Design the outer half of a swinging gearbox that carries a robot vacuum's right wheel, 50,000 a year, greased inside and among hair outside. From the pivot (u forward, v up) and the motor's face (w outward), the inner half ends at w 8.7; its outline has radii of 15 about the pivot and the gear pins at (-12.3, 8.6) and (-27.1, 6.1), 5 about a spring's peg at (3.4, 19.2) and 19.2 about the axle (-44, -6), joined by hollow radii of 6 from pivot to peg, 4 on to the first pin, 6 to the second, 4 to the axle and 11 back to the pivot, with a tongue 0.95 thick and 1.2 high, 1.05 inside it, and 2.2 mm screws at (-65.5, -2.2), (-3.1, -17.3) and (-39.9, 17.3). The cover supports both 2 mm pins (ISO 2338, 18 ± 0.5 long, seated at w -0.2), which end at w 17.8 behind gears ending at 9.6 and 15.3, holds an 8 x 11 x 6 bush from w 15.7, and pivots in a 6.3 bore at w 19.4 to 21; the wheel's rim, 47.4 across inside, starts at w 18.5 and its hub at w 23, and the wheel takes 57 N at w 26.5, shared with a bush centred at 7.7.

The bush sets the load: 57 x (26.5 - 7.7) / (18.7 - 7.7) = 97 N. Moulded ABS carries that in a boss 14.8 mm across, and one shot also makes the pivot, pin seats and screw posts.

The bush enters from inside through 11.7 mm and is pressed into 10.9 over its last 3 mm. A lip beyond it stops it from creeping outward. The boss ends 0.3 mm short of the wheel's hub.

The wall is 2 mm thick, and a step in its edge takes the tongue with 0.1 mm of play. This lap keeps grease in and hair out.

The seat for the second gear's pin is 2.05 mm. That for the first is 8.7 mm deep, so it tapers from 2.2 to 2.02 to let go of its core. Their bosses end 0.1 and 0.15 mm from the gears and keep them in place. Both seats end at w 18.4, because a pin 18.5 mm long reaches 18.3; in seats that ended at 17.9, just past the nominal pin, it would hold the halves 0.4 mm apart. The posts round their ends reach w 19.6, and the second gear's stays 0.6 mm inside the wheel's rim.

The pivot is a 6 mm stub, cored from inside against sinks. The screws cut their own threads in 1.75 mm pilots.

CAD program (CadQuery, mm):

```python
"""Right gear cover."""

from math import acos, atan2, cos, degrees, dist, radians, sin, tan
import cadquery as cq

WALL = 2
THIN = 1.6
DRAFT = 1
DEEP = 0.6
SMALL_COVE = THIN / 2
SMALL_PILOT = 1.75
PIN = 2
WHEEL_D = 60
AXLE_Y = -2
PIVOT_Y = 42
PIVOT_Z = 36
ARM_X = 88
FINE = 0.5
COARSE = 0.8
PINION_Z = 12
WHEEL_Z = 48
OUTPUT_Z = 40
FIRST_AT = 145
PEG_AT = 80
PEG_R = 19.5
CASE_T, CASE_SPLIT, CASE_W, CASE_R, CASE_HUB_R = 1.8, 8.7, 17.5, 15, 19.2
SECOND_W = 5.8
BUSH_W = 15.7
HEX_W = 23
STUB_D = 6
GEAR_PIN_W = -0.2
GEAR_PIN_L = 18
WELL_STEP = 109


def polar(r, angle, at=(0, 0)):
    return at[0] + r * cos(radians(angle)), at[1] + r * sin(radians(angle))


def bearing(a, b):
    return degrees(atan2(b[1] - a[1], b[0] - a[0]))


def corner(a, b, opposite):
    """The angle between two sides of a triangle."""
    return degrees(acos((a * a + b * b - opposite * opposite) / (2 * a * b)))


def link(a, b, w, z0, z1, slope=0):
    """A bar with round ends from a to b."""
    middle = ((a[0] + b[0]) / 2, (a[1] + b[1]) / 2, z0)
    return cq.Workplane("XY", origin=middle).slot2D(dist(a, b) + w, w, bearing(a, b)).extrude(z1 - z0, taper=slope)


def post(d, at, z0, z1, slope=0):
    """A round boss or hole, d across at z0."""
    base, way = cq.Vector(*at, z0), cq.Vector(0, 0, z1 - z0)
    high = abs(z1 - z0)
    if slope:
        return cq.Solid.makeCone(d / 2, d / 2 - high * tan(radians(slope)), high, base, way)
    return cq.Solid.makeCylinder(d / 2, high, base, way)


def turned(*profile, at=(0, 0), start=0, angle=360):
    """A profile of (r, z) revolved about z."""
    return (
        cq.Workplane("XZ")
        .polyline(profile)
        .close()
        .revolve(angle, (0, 0), (0, 1))
        .rotate((0, 0, 0), (0, 0, 1), start)
        .translate((*at, 0))
    )


def pilot(d, at, z0, z1, slope=0):
    """A bore with a lead-in at z0."""
    lead = 0.3 if z1 > z0 else -0.3
    return turned((0, z0), (d / 2 + 0.3, z0), (d / 2, z0 + lead), (d / 2 - abs(z1 - z0) * tan(radians(slope)), z1), (0, z1), at=at)


AXLE = (AXLE_Y - PIVOT_Y, WHEEL_D / 2 - PIVOT_Z)
FINE_CENTRES, COARSE_CENTRES = FINE * (PINION_Z + WHEEL_Z) / 2, COARSE * (PINION_Z + OUTPUT_Z) / 2
FIRST = polar(FINE_CENTRES, FIRST_AT)
SECOND = polar(COARSE_CENTRES, bearing(AXLE, FIRST) + corner(COARSE_CENTRES, dist(AXLE, FIRST), FINE_CENTRES), AXLE)
PEG = polar(PEG_R, PEG_AT)
CASE_EARS = [(polar(CASE_HUB_R + 2.6, 170, AXLE), AXLE), (polar(CASE_R + 2.6, -100), (0, 0)), (polar(CASE_HUB_R + 4.5, 80, AXLE), SECOND)]


def case_body(inset, z0, z1, slope=0):
    """A lobe round each gear and round the spring's peg, each blended into the next."""
    lobes = [((0, 0), CASE_R, 6), (PEG, 5, 4), (FIRST, CASE_R, 6), (SECOND, CASE_R, 4), (AXLE, CASE_HUB_R, 11)]
    blends = []
    for (a, ra, r), (b, rb, _) in zip(lobes, lobes[1:] + lobes[:1]):
        blends.append(polar(ra + r, bearing(a, b) - corner(ra + r, dist(a, b), rb + r), a))

    # the core joins the centres of the lobes and blends
    centres = [point for lobe, blend in zip(lobes, blends) for point in (lobe[0], blend)]
    body = cq.Workplane("XY", origin=(0, 0, z0)).polyline(centres).close().extrude(z1 - z0)
    for (_, _, blend), at in zip(lobes, blends):
        body = body.cut(post(2 * (blend + inset), at, z0, z1, -slope))

    # each lobe is a sector between its two blends
    for k, (at, r, _) in enumerate(lobes):
        start, end = bearing(at, blends[k - 1]), bearing(at, blends[k])
        r0 = r - inset
        r1 = r0 - (z1 - z0) * tan(radians(slope))
        body = body.union(turned((0, z0), (r0, z0), (r1, z1), (0, z1), at=at, start=start, angle=(end - start) % 360))
    return body


def gear_room(w):
    return case_body(WALL, CASE_SPLIT, w, DRAFT).faces(">Z").edges().fillet(SMALL_COVE)


def make_gear_cover():
    shoulder, pin_end = WELL_STEP - THIN - 0.3 - ARM_X, GEAR_PIN_W + GEAR_PIN_L + 0.6  # a pin may be 0.5 longer than its nominal length

    cover = case_body(0, CASE_SPLIT, CASE_W, DRAFT)
    for at, parent in CASE_EARS:
        cover = cover.union(link(at, polar(4.5, bearing(at, parent), at), 5.4, CASE_SPLIT, CASE_W, DRAFT))
    cover = cover.cut(gear_room(CASE_W - CASE_T)).cut(case_body(0.95, CASE_SPLIT, CASE_SPLIT + 1.4))

    bosses = [
        post(14.8, AXLE, CASE_W, HEX_W - 0.3, DRAFT),
        post(STUB_D + 3, (0, 0), CASE_W, shoulder),
        post(STUB_D, (0, 0), shoulder, shoulder + 2.8),
        post(5.2, FIRST, CASE_W - 1, SECOND_W + 3.9, DRAFT),
        post(5, SECOND, CASE_W - 1, BUSH_W - 0.25),
        *(post(4.6, at, CASE_W - 0.5, pin_end + 1.2, DRAFT) for at in (FIRST, SECOND)),
    ]
    for boss in bosses:
        cover = cover.union(boss)

    bores = [
        post(11.7, AXLE, BUSH_W, BUSH_W + 2.9, DRAFT),
        pilot(10.9, AXLE, BUSH_W + 2.8, BUSH_W + 6),
        post(8.6, AXLE, BUSH_W, 30),
        post(3, (0, 0), BUSH_W, shoulder + 1, DRAFT),
        pilot(PIN + 0.2, FIRST, SECOND_W + 3.9, pin_end, DEEP),
        pilot(PIN + 0.05, SECOND, BUSH_W - 0.25, pin_end),
        *(pilot(SMALL_PILOT, at, CASE_SPLIT, CASE_W - 1.2, DEEP) for at, _ in CASE_EARS),
    ]
    for bore in bores:
        cover = cover.cut(bore)
    return cover


result = make_gear_cover()
```
